A robotic thumb has its motor inside. This is the front half of its shell; it also carries the rubber tip.

Datum: x and z in the thumb's plane, y = 0 at the joint with the back half, front toward -y. The thumb bends about (2.5, 2) and is 86 mm long. Its drive block has an end 5 mm thick, with a bolt hole at (4.9, 24.5) and a 2 mm dowel at (4.6, 28.8), 2.5 mm proud; a second dowel, at (6.8, 13.2), stands 2 mm out of the block's 8 mm part. The 10 mm motor runs from (-5.6, 16.6) to (1.4, 56) and must not be touched. Bracket ears, 12.3 mm over all, on a shaft that reaches y = -7.7 and bears a 7 mm clip, swing 60 degrees at the root. A 2.4 mm lead enters there. The back half must come off without disturbing the tip. The worst load is 38 N at z = 65. 150 a year.

If the parting line ran to the end, opening the thumb would tear the rubber tip. So this half is whole above z = 58.7, just past the motor, and ends in a tapered peg, 6.4 mm at its foot, for the tip to be glued on.

The room inside follows the block with 0.2 mm of play and the motor with 0.5. The shell touches metal only at the block's thin end and round the lower dowel. 38 N at the tip puts about 126 N on the upper dowel, or 25 MPa on 2 by 2.5 mm of nylon if this half bears it alone. Both dowel holes are drilled in a jig, since printed ones would be loose.

Channels lead the cable past the block and squeeze it by 0.25 mm, so a tug stops there. A threaded insert takes the bolt, and a pilot hole takes a forming screw. Sintered PA12 makes all this without a tool.

The part in CadQuery (millimetres):

```python
"""Thumb front. It carries the rubber tip alone, so that the back half comes off with its two screws."""

import math
import cadquery as cq

CENTRES = 10.5
MOTOR_D, MOTOR_L = 10, 40  # planetary gearmotor, across and long
BLOCK_W = 8
BLOCK_BACK, BLOCK_TOP, MOTOR_SEAT = 16, 11, -13
CORNER_R = 1.3
FOOT_FRONT = -4.5
SIDE_PLATE_END = -19.6
FOOT_END = -29
ANCHOR = (3.8, 9.1)
STOP_PIN_L = 12
SHAFT_HEAD_D = 7.5
CLIP_END = 1.5
CHEEK_T, CHEEK_IN = 2, 4.15
CHEEK_OUT = CHEEK_IN + CHEEK_T
SHAFT_END = CHEEK_OUT + 0.05
PRINT_PLAY = 0.2  # between a printed shell and the metal in it
PIN_D = 2
FLEXION = (2.5, 2)  # x and z of that axis in the thumb's shell
THUMB_TILT = 10  # lean of the worm unit inside the shell
THUMB_RANGE = (-51, 9)  # shut, it stands a key's thickness from the bent index finger
POST_W = 10
POST_LEAN = 15
THUMB_STOP_R, DOWEL_EAR = 9.85, 1.8
THUMB_BARREL_R, TAIL_W = 8.6, 5
THUMB_DOWELS, TAIL_DOWEL, TAIL_DOWEL_L, TAIL_BOLT = [(4.6, 11.6), (-2.3, -11.8)], (2.6, -26.8), 10, (1.6, -22.6)  # in the worm unit
THUMB_SHELL_DOWELS = [(THUMB_DOWELS[1], STOP_PIN_L), (TAIL_DOWEL, TAIL_DOWEL_L)]  # place and length
MOTOR_PLAY = 0.5
THUMB_CAP, FACET = 61, [(-9.63, -14), (-7.67, 29.5)]  # the rubber tip, and y and z of the flat on the front
THUMB_SLOT_TOP = 0.5  # of the arched slot in its +x side, where the lead goes in
THUMB_HEAD = 58.5  # the front half is whole from here up
THUMB_SCREW = (5.4, 35.5)
THUMB_LEAD_D, LEAD_SQUEEZE = 2.4, 0.25
THUMB_ROWS = [
    (-13.5, -7, 1, -5, 5, 3.2, 3.2), (-12.7, -11.3, 4.6, -7.8, 7.8, 3.2, 3.2), (-10, -15, 8.8, -9.2, 9.2, 3.3, 3.3),
    (-5, -17, 11.7, -9.5, 9.5, 3.4, 3.4), (0, -17, 12.3, -9.5, 9.5, 3.4, 3.4), (11, -14.6, 11.1, -8.8, 8.8, 3.2, 3.2),
    (21, -12.4, 10.7, -8.4, 8.4, 3, 3), (28, -10.8, 9.4, -7.7, 7.7, 2.8, 2.8), (37, -9.4, 8.5, -7.5, 7.5, 2.8, 2.8),
    (50, -8, 8.4, -7.4, 7.4, 2.7, 2.7), (60, -7.9, 7.4, -7.1, 7.1, 2.6, 2.6), (66, -7, 6.5, -6.5, 6.5, 2.5, 2.5),
    (70.5, -4, 5.9, -4.9, 4.9, 2.3, 2.3), (72.3, -1, 4.4, -2.8, 2.8, 2.1, 2.1), (72.8, 1, 2.8, -1, 1, 2, 2)]


def polar(r, angle):
    return r * math.cos(math.radians(angle)), r * math.sin(math.radians(angle))


def step(point, r, angle):
    """The point that lies so far from another, in that direction."""
    u, v = polar(r, angle)
    return point[0] + u, point[1] + v


def outline(*corners):
    """A polygon; a corner (u, v, r) is rounded with the radius r."""
    face = cq.Face.makeFromWires(cq.Wire.makePolygon([cq.Vector(c[0], c[1], 0) for c in corners], close=True))
    for c in corners:
        if len(c) == 3:
            corner = min(face.Vertices(), key=lambda v: math.dist(v.toTuple()[:2], c[:2]))
            face = face.fillet2D(c[2], [corner])
    return face.outerWire()


def box(u0, u1, v0, v1, r=0):
    return outline(*[(u, v, r) if r else (u, v) for u, v in ((u0, v0), (u1, v0), (u1, v1), (u0, v1))])


def disc(d, centre=(0, 0)):
    return cq.Wire.makeCircle(d / 2, cq.Vector(centre[0], centre[1], 0), cq.Vector(0, 0, 1))


def lever(a, ra, b, rb):
    """Two circles and the tangents between them."""
    way, lean = math.degrees(math.atan2(b[1] - a[1], b[0] - a[0])), math.degrees(math.acos((ra - rb) / math.dist(a, b)))
    return (
        cq.Workplane("XY")
        .moveTo(*step(a, ra, way + lean))
        .threePointArc(step(a, ra, way + 180), step(a, ra, way - lean))
        .lineTo(*step(b, rb, way - lean))
        .threePointArc(step(b, rb, way), step(b, rb, way + lean))
        .close()
        .val()
    )


def prism(wire, plane, start, end):
    """The outline drawn out along +x (YZ), +y (XZ) or +z (XY), from start to end."""
    way = -1 if plane == "XZ" else 1  # the normal of XZ is -y
    base = cq.Workplane(plane).workplane(offset=way * start)
    return base.newObject([wire.moved(base.plane.location)]).toPending().extrude(way * (end - start))


def even(rows, count):
    """Rows at even steps, on curves that pass through the given ones and never overshoot them."""
    steps = [math.hypot(b[0] - a[0], max(abs(v - u) for u, v in zip(a[1:5], b[1:5]))) for a, b in zip(rows, rows[1:])]
    rates = [[(v - u) / h for u, v in zip(a, b)] for a, b, h in zip(rows, rows[1:], steps)]
    slopes = [rates[0], *([2 * p * q / (p + q) if p * q > 0 else 0 for p, q in zip(a, b)] for a, b in zip(rates, rates[1:])), rates[-1]]
    out = []
    for i in range(count):
        s, k = i * sum(steps) / (count - 1), 0
        while k < len(steps) - 1 and s > steps[k]:
            s, k = s - steps[k], k + 1
        t, h = s / steps[k], steps[k]
        out.append([(1 + 2 * t) * (1 - t) ** 2 * a + t * (1 - t) ** 2 * h * p + t * t * (3 - 2 * t) * b + t * t * (t - 1) * h * q
                    for a, b, p, q in zip(rows[k], rows[k + 1], slopes[k], slopes[k + 1])])
    return out


def section(row, count):
    """A closed superelliptic spline."""
    z, x0, x1, y0, y1, n0, n1 = row
    fine = []
    for k in range(721):
        c, s = polar(1, 45 + k / 2)
        n = n1 if s > 0 else n0
        r = (abs(c) ** n + abs(s) ** n) ** (-1 / n)
        fine.append(cq.Vector((x0 + x1) / 2 + (x1 - x0) / 2 * c * r, (y0 + y1) / 2 + (y1 - y0) / 2 * s * r, z))
    run = [0]
    for a, b in zip(fine, fine[1:]):
        run.append(run[-1] + (b - a).Length)
    points, i = [], 0
    for k in range(count):
        s = run[-1] * k / count
        while run[i + 1] <= s:
            i += 1
        points.append(fine[i] + (fine[i + 1] - fine[i]) * ((s - run[i]) / (run[i + 1] - run[i])))
    return cq.Wire.assembleEdges([cq.Edge.makeSpline(points, periodic=True, parameters=list(range(count + 1)))])


def skin(rows, levels, count):
    return cq.Workplane(obj=cq.Solid.makeLoft([section(row, count) for row in even(rows, levels)]))


# the thumb's worm unit, in the thumb
THUMB_UNIT = (
    cq.Location(cq.Vector(FLEXION[0], 0, FLEXION[1]), cq.Vector(0, 1, 0), THUMB_TILT)
    * cq.Location(cq.Plane((0, 0, 0), (0, -1, 0), (0, 0, -1)))
)


def pilot_hole(d, depth, x, z):
    """A blind hole from y = 0 toward -y, with the drill's point."""
    return (
        cq.Workplane("XY", origin=(x, 0, z))
        .polyline([(0, 0), (d / 2, 0), (d / 2, -depth), (0, -depth - 0.3 * d)])
        .close()
        .revolve(360, (0, 0), (0, 1))
    )


THUMB_SHUT = 90 + THUMB_TILT - POST_LEAN - THUMB_RANGE[1]  # where the bracket's stop pin lies in the unit when the thumb is shut
FOOT_BACK = CENTRES - MOTOR_D / 2 - 0.8


def frame_outline():
    """The foot, and the two lugs of the worm with the strap that ties them together behind it."""
    return outline(
        (0, 0), (FOOT_FRONT, 0), (FOOT_FRONT, -13, 3), (0.4, FOOT_END, 0.8),
        (FOOT_BACK, FOOT_END, 0.8), (FOOT_BACK, MOTOR_SEAT, CORNER_R), (BLOCK_BACK, MOTOR_SEAT, 0.8), (BLOCK_BACK, BLOCK_TOP, 1.5), (ANCHOR[0], BLOCK_TOP))


def body_outlines():
    """A block from the side: its frame, its barrel round the wheel and the ear of its pin."""
    y, z = THUMB_DOWELS[0]
    return [
        frame_outline(),
        lever((0, 0), THUMB_BARREL_R, polar(THUMB_STOP_R - 0.6, THUMB_SHUT + THUMB_RANGE[1] - THUMB_RANGE[0] + 12), 1.5),
        outline((y - 2.2, 0), (y - 2.2, z + DOWEL_EAR, 1.5), (y + 1.4, z + DOWEL_EAR, 1.5), (y + 5.4, BLOCK_TOP - 1)),
    ]


SHAFT_TIP = -SHAFT_END - CLIP_END


def cap_zone():
    """The part of the thumb that is rubber: its end, and its pad toward the fingers."""
    return prism(outline((-15, 46.5), (-6.7, 47, 0.5), (-6, 56.5, 8), (-3.6, THUMB_CAP - 0.4, 3), (15, THUMB_CAP + 1), (15, 80), (-15, 80)), "XZ", -12, 12)


def cap_peg():
    """The shell's peg inside the rubber tip."""
    return (
        cq.Workplane("XZ", origin=(0.8, 0, 0))
        .polyline([(0, THUMB_CAP - 1), (3.2, THUMB_CAP - 1), (2.8, THUMB_CAP + 6), (0, THUMB_CAP + 6)])
        .close()
        .revolve(360, (0, 0), (0, 1))
    )


def in_thumb(y, z):
    """The x and z of a point of the thumb's worm unit."""
    p = (THUMB_UNIT * cq.Location(cq.Vector(0, y, z))).toTuple()[0]
    return p[0], p[2]


def thumb_unit_room():
    """The shell touches the block only at its tail and round the dowel in its root, and the motor nowhere."""
    half = BLOCK_W / 2 + PRINT_PLAY
    end = MOTOR_SEAT - MOTOR_L - MOTOR_PLAY
    room = prism(box(0.5, CENTRES, FOOT_END, 0).offset2D(PRINT_PLAY)[0], "YZ", -half, half)
    for wire in body_outlines():
        room = room.union(prism(wire.offset2D(PRINT_PLAY)[0], "YZ", -half, half))
    return (
        room
        .cut(prism(box(-15, 15, -35, SIDE_PLATE_END - PRINT_PLAY), "YZ", TAIL_W / 2, half))
        .cut(prism(disc(4, THUMB_DOWELS[1]), "YZ", BLOCK_W / 2, half))
        .union(prism(disc(MOTOR_D + 2 * MOTOR_PLAY, (0, CENTRES)), "XY", end, MOTOR_SEAT + PRINT_PLAY))
        .union(prism(box(CENTRES - 3, CENTRES + 1, end - 1.3, end), "YZ", -2.5, 2.5))  # the motor's tags
        .union(prism(disc(SHAFT_HEAD_D + 0.7), "YZ", 0, 0.3 - SHAFT_TIP))
    )


def ear_sweep():
    """What the bracket's ears pass over as the thumb opens and shuts."""
    shut, opened, r = -90 - POST_LEAN - THUMB_RANGE[1], -90 - POST_LEAN - THUMB_RANGE[0], POST_W / 2 + 0.5
    left, right = step(FLEXION, r, shut - 90), step(FLEXION, r, opened + 90)
    knee = step(left, 12, shut)
    return (
        cq.Workplane("XY")
        .polyline([left, knee, step(knee, 8, shut - 25), step(FLEXION, 25, -90), step(right, 20, opened), right])
        .threePointArc(step(FLEXION, r, (shut + opened) / 2 + 180), left)
        .close()
        .val()
    )


def thumb_lid(play=0):
    return prism(box(-30, 30, -30, THUMB_HEAD + play), "XZ", 0, 20)


slot = CHEEK_OUT + 0.3
grip = LEAD_SQUEEZE - THUMB_LEAD_D - BLOCK_W / 2  # here the shell presses the lead on the block

half = (
    skin(THUMB_ROWS, 34, 24)
    .cut(prism(outline(*FACET, (-12, FACET[1][1]), (-12, FACET[0][1])), "YZ", -20, 20))
    .cut(cap_zone())
    .union(cap_peg())
    .cut(thumb_lid(PRINT_PLAY))
    .cut(cq.Workplane(obj=thumb_unit_room().val().moved(THUMB_UNIT)))
    .cut(prism(ear_sweep(), "XZ", -slot, slot))
    .cut(prism(box(-slot, slot, -20, THUMB_SLOT_TOP, 3.5), "YZ", FLEXION[0] + POST_W / 2, 20))
)

for a, b, r, y0, y1 in (((11.5, -3.5), (9.6, 2.6), 2.2, -7, -3.5), ((9.6, 2.6), (7.6, 6.3), 1.6, -6.7, -3.5), ((7.6, 6.3), (3.6, 10.4), 1.6, grip, -3.5),
                        ((2.8, 12), (2.2, 15.5), 1.5, -7, -3.5), ((2.2, 12.5), (0.3, 22), 1, -6.2, -3.5), ((0.3, 22), (0.9, 31), 1, -6.2, 0), ((0.9, 31), (4.2, 48), 1, -5.6, 0),
                        ((4.2, 48), (4.2, 58), 1, -4.9, 0), ((4, 58.3), (2, 58.7), 1.3, -4.4, 0.8)):
    half = half.cut(prism(lever(a, r, b, r), "XZ", y0, y1))  # the lead's way

for centre, length in THUMB_SHELL_DOWELS:
    half = half.cut(pilot_hole(PIN_D, length / 2 + 0.2, *in_thumb(*centre)))

half = half.cut(pilot_hole(1.75, 4.9, *THUMB_SCREW))
half = half.cut(prism(disc(3, in_thumb(*TAIL_BOLT)), "XZ", -TAIL_W / 2 - 3.8, 0))

result = half
```
